This shaft carries one wheel of a robotic mower and takes its torque from a gearmotor. Positions are in mm outward from the gearmotor's flange.
- Gearbox shaft: ends in a hexagon of 8 across flats, from 4.5 to 17, and must slide in without carrying wheel load.
- Two ball bearings 12 × 28 × 8, starting at 26 and 50, pressed on by their inner rings. A loose spacer with a bore of 12.2 lies between these rings, from 34 to 50, and sets the second bearing's place. The housing's bore is 30 up to 19, then narrows to 28.
- Lip seal for a 12 mm shaft, from 61 to 68.
- Wheel: steel insert with a hexagon socket of 10.1, from 70 to 90, drawn on by an M6 screw, tightened to 5 N m, and a washer at 90.
- Torque 3 N m, 5 at peak. Worst knock: 210 N upward at 82, with 130 N sideways at a radius of 100.
- Wet grass and soil outside the seal; 80,000 a year.

Stainless 303 resists wet grass and cuts freely. The shaft is turned from bar, then the outer hexagon is milled and the inner one rotary-broached.

A 16 mm head holds the socket for the gearbox and gives the first bearing its shoulder at 26. The bore behind the socket ends at about 23.5, so the shaft is solid under both bearings. The seats are 12.01 mm for a light press, and the rest is 11.96 so that the bearings slide everywhere else. A circlip groove at 58 holds the set together.

The wheel's hexagon is cut into the 12 mm end, which leaves steps of 1 mm at the flats for the insert to seat on. Its root is the weakest section: 210 × 0.012 + 13 = 15.5 N m on 99 mm³ gives 157 MPa, and the screw's pull adds about 60, so the bar must be cold-drawn. The end stops 0.5 mm short of the washer, so the screw clamps the wheel.

The part in build123d (millimetres):

```python
"""Wheel shaft."""

import math
from build123d import *

TRACK = 444
RIM_PARTING = 8
HEX = 10
HEX_LENGTH = 20
DRIVE_X = 140
GEAR_HEX = 8
BEARING_D = 12
BEARING_W = 8
BEARING_Z = (26, 50)
SHAFT_GROOVE = (11.5, 1.1)
SHAFT_SEAT_D, SHAFT_FREE_D = BEARING_D + 0.01, BEARING_D - 0.04  # m5 under the bearings, and a slip fit elsewhere
SHAFT_HEAD_D, SHAFT_START = 16, 5
SHAFT_SOCKET, SHAFT_SOCKET_Z, SHAFT_PILOT, SHAFT_PILOT_Z = GEAR_HEX + 0.06, 18, 8.2, 21  # hexagon socket, and the hole that it is broached from
END_TAPPED, END_DRILLED, END_CENTRE = 17, 20, 6.8  # M6 in the wheel end
HEX_Z = TRACK / 2 - DRIVE_X + RIM_PARTING - HEX_LENGTH
SHAFT_END = HEX_Z + HEX_LENGTH - 0.5


def polar(r, count, start=0):
    return [(r * math.cos(a), r * math.sin(a)) for a in (math.radians(start + 360 * k / count) for k in range(count))]


def outline(corners):
    """A polygon of (u, v) or (u, v, radius)."""
    with BuildSketch() as sketch:
        make_face(Wire.make_polygon([c[:2] for c in corners]).edges())
        for c in corners:
            if c[2:] and c[2]:
                fillet(sketch.vertices().sort_by_distance(c[:2])[0], c[2])
    face = sketch.face()
    return face if face.normal_at().Z > 0 else -face


def prism(sketch, z0, z1, draft=0, plane=Plane.XY):
    """The sketch stands at z0 and runs to z1, narrowing by the draft."""
    solids = []
    for face in sketch.faces():
        face = face if face.normal_at().Z > 0 else -face
        solid = Solid.extrude_taper(face, (0, 0, abs(z1 - z0)), draft) if draft else Solid.extrude(face, (0, 0, abs(z1 - z0)))
        solids.append((solid if z1 > z0 else solid.mirror(Plane.XY)).moved(plane.location * Pos(0, 0, z0)))
    return solids[0] if len(solids) == 1 else Compound(solids)


def pad(sketch, z0, z1, draft=0, plane=Plane.XY, edge=0, mode=Mode.ADD):
    """Extrudes with draft; edge rounds the far end."""
    solid = prism(sketch, z0, z1, draft, plane)
    if edge:
        ends = [s.faces().sort_by(Axis(plane.origin, plane.z_dir))[-1 if z1 > z0 else 0] for s in solid.solids()]
        solid = Compound([s.fillet(edge, end.edges()) for s, end in zip(solid.solids(), ends)])
    add(solid.solids(), mode=mode)


def pocket(sketch, z0, z1, draft=0, plane=Plane.XY, edge=0):
    pad(sketch, z0, z1, draft, plane, edge, Mode.SUBTRACT)


def spun(profile):
    """A profile of (r, z) or (r, z, radius) revolved about Z."""
    return Solid.revolve(Plane.XZ * outline(profile), 360, Axis.Z)


def hexagon(across):
    return outline(polar(across / math.sqrt(3), 6))


def shaft_profile():
    """Head, two bearing seats with a relief between them, and the lip seal's track."""
    head, seat, free, (inner, outer) = SHAFT_HEAD_D / 2, SHAFT_SEAT_D / 2, SHAFT_FREE_D / 2, BEARING_Z
    return [(head - 0.5, SHAFT_START), (head, SHAFT_START + 0.5), (head, inner), (seat, inner), (seat, inner + BEARING_W), (free, inner + BEARING_W + 1), (free, outer - 1), (seat, outer),
            (seat, outer + BEARING_W), (free, outer + BEARING_W + 1), (free, SHAFT_END - 1.2), (free - 1.2, SHAFT_END)]


def turned(*profile):
    with BuildPart() as part:
        add(spun(profile))
    return part.part


def ring(bore, d, z0, z1, edge=0):
    return turned(*[(r, z, edge) for r, z in ((bore / 2, z0), (d / 2, z0), (d / 2, z1), (bore / 2, z1))])


clip, bore = BEARING_Z[1] + BEARING_W, SHAFT_PILOT / 2
with BuildPart() as shaft:
    add(spun([(0, SHAFT_START), *shaft_profile(), (0, SHAFT_END)]))
    add(ring(SHAFT_GROOVE[0], SHAFT_HEAD_D, clip, clip + SHAFT_GROOVE[1]), mode=Mode.SUBTRACT)
    with BuildSketch(Plane.XY.offset(HEX_Z)):
        Circle(BEARING_D)
        RegularPolygon(HEX / 2, 6, major_radius=False, mode=Mode.SUBTRACT)
    extrude(amount=HEX_LENGTH, mode=Mode.SUBTRACT)
    add(spun([(0, SHAFT_START), (bore + 0.8, SHAFT_START), (bore, SHAFT_START + 0.8), (bore, SHAFT_PILOT_Z), (0, SHAFT_PILOT_Z + 0.6 * bore)]), mode=Mode.SUBTRACT)
    pocket(hexagon(SHAFT_SOCKET), SHAFT_START, SHAFT_SOCKET_Z)
    tapped = [(0, 0), (END_CENTRE / 2, 0), (3, 0.7), (3, END_TAPPED), (2.5, END_TAPPED), (2.5, END_DRILLED), (0, END_DRILLED + 1.5)]
    add(spun([(r, SHAFT_END - deep) for r, deep in tapped]), mode=Mode.SUBTRACT)

result = shaft.part
```
